An outdoor control cabinet, 600 mm wide and 230 mm deep, has a folded case that is open at top and bottom. This piece closes the bottom for good, to IP55. The case's side walls end in front lips, 27 mm wide, in the plane 230 mm from its back; the door's seal must find an equal lip along the bottom edge. Seen from the front, and measured from the middle of the width and from the back, an M20 cable gland sits 60 mm to the right at 175 mm. An M6 earth stud, pressed in, sits on the middle at 120 mm. Only the cable's own weight loads it. Five are needed a year.

The bottom has to close the case and complete the frame that the door's seal presses on. I make it from 1.5 mm DC01, laser cut, with a single bend on the brake.

The plate covers the full 600 × 230 mm, so it laps the ends of the back and side walls and is welded to all three from outside, without a break. Its front edge turns up into a 27 mm lip, flush with those of the sides. The lip is 545.6 mm long and fits between them with 0.2 mm at each end, little enough to weld shut. Beside it, two ears run on to the full depth and cover the ends of the side lips. They are welded to these along the front as well, since that seam lies below the door's seal and leads into the case. A small relief at each end of the bend keeps the corners from tearing. Each is a slot 2 mm wide and 5 mm long that opens into the case behind the side lip, and left open it would miss IP55. So once the piece is welded in, I have both slots filled with weld, against a copper bar held inside since they are wider than the sheet is thick, and ground flush before coating. The model below shows the piece as it comes off the brake, with the slots that the bend needs.

The gland's hole is 20.5 mm and the stud's 6 mm. The piece is powder coated with the case after welding, so the seams are covered too. The stud is pressed in before that, and its thread and the sheet round it inside the case are masked: paint there would break the case's earth.

The model, in FreeCAD:

```python
"""Cabinet bottom. The origin is on the outer face, at the middle of the back edge; y runs to the front, z up into the case, and x to the left as seen from the front."""

import FreeCAD as App
import Part
from FreeCAD import Vector
from math import sqrt

CABINET = (600, 760, 230)
CABINET_T = 1.5
CABINET_LIP = 27
GLAND_Z = 175
CASE_EARTH = (0, 120)
GLAND_HOLE = 20.5


def punch(plate, points, d):
    """Round holes in the plate."""
    return plate.cut([Part.makeCylinder(d / 2, CABINET_T + 2, Vector(x, y, -1)) for x, y in points])


def flange(half, root, length, t, radius):
    """A flange bent up from the front edge of the plate, with its bend. length: its flat length."""
    axis = t + radius

    def bend_middle(r):
        return Vector(-half, root + r / sqrt(2), axis - r / sqrt(2))

    outer, inner = root + radius + t, root + radius
    p1 = Vector(-half, root, 0)
    p2 = Vector(-half, outer, axis)
    p3 = Vector(-half, outer, axis + length)
    p4 = Vector(-half, inner, axis + length)
    p5 = Vector(-half, inner, axis)
    p6 = Vector(-half, root, t)
    profile = Part.Wire([
        Part.Arc(p1, bend_middle(radius + t), p2).toShape(),
        Part.LineSegment(p2, p3).toShape(),
        Part.LineSegment(p3, p4).toShape(),
        Part.LineSegment(p4, p5).toShape(),
        Part.Arc(p5, bend_middle(radius), p6).toShape(),
        Part.LineSegment(p6, p1).toShape(),
    ])
    return Part.Face(profile).extrude(Vector(2 * half, 0, 0))


def case_end_sheet(size, hand, glands):
    """A case's top (hand 1) or bottom, with its lip between those of the sides."""
    (w, _, depth), t = size, CABINET_T
    half, root = w / 2 - CABINET_LIP - 0.2, depth - 2 * t
    # The slot between lip and ear relieves the bend; it is filled with weld once the piece is in the case
    ear = [(w / 2, 0), (w / 2, depth), (half + 2, depth), (half + 2, root - 2), (half, root - 2), (half, root)]
    points = ear + [(-x, y) for x, y in ear[::-1]]
    outline = Part.makePolygon([Vector(x, y, 0) for x, y in points + points[:1]])
    plate = Part.Face(outline).extrude(Vector(0, 0, t))
    plate = punch(plate, [(hand * x, GLAND_Z) for x in glands], GLAND_HOLE)
    if hand < 0:
        plate = punch(plate, [CASE_EARTH], 6)
    return plate.fuse(flange(half, root, CABINET_LIP - 2 * t, t, t)).removeSplitter()


PROBE_GLAND = 60


def make_cabinet_bottom():
    return case_end_sheet(CABINET, -1, (PROBE_GLAND,))


result = make_cabinet_bottom()
Part.show(result)
```
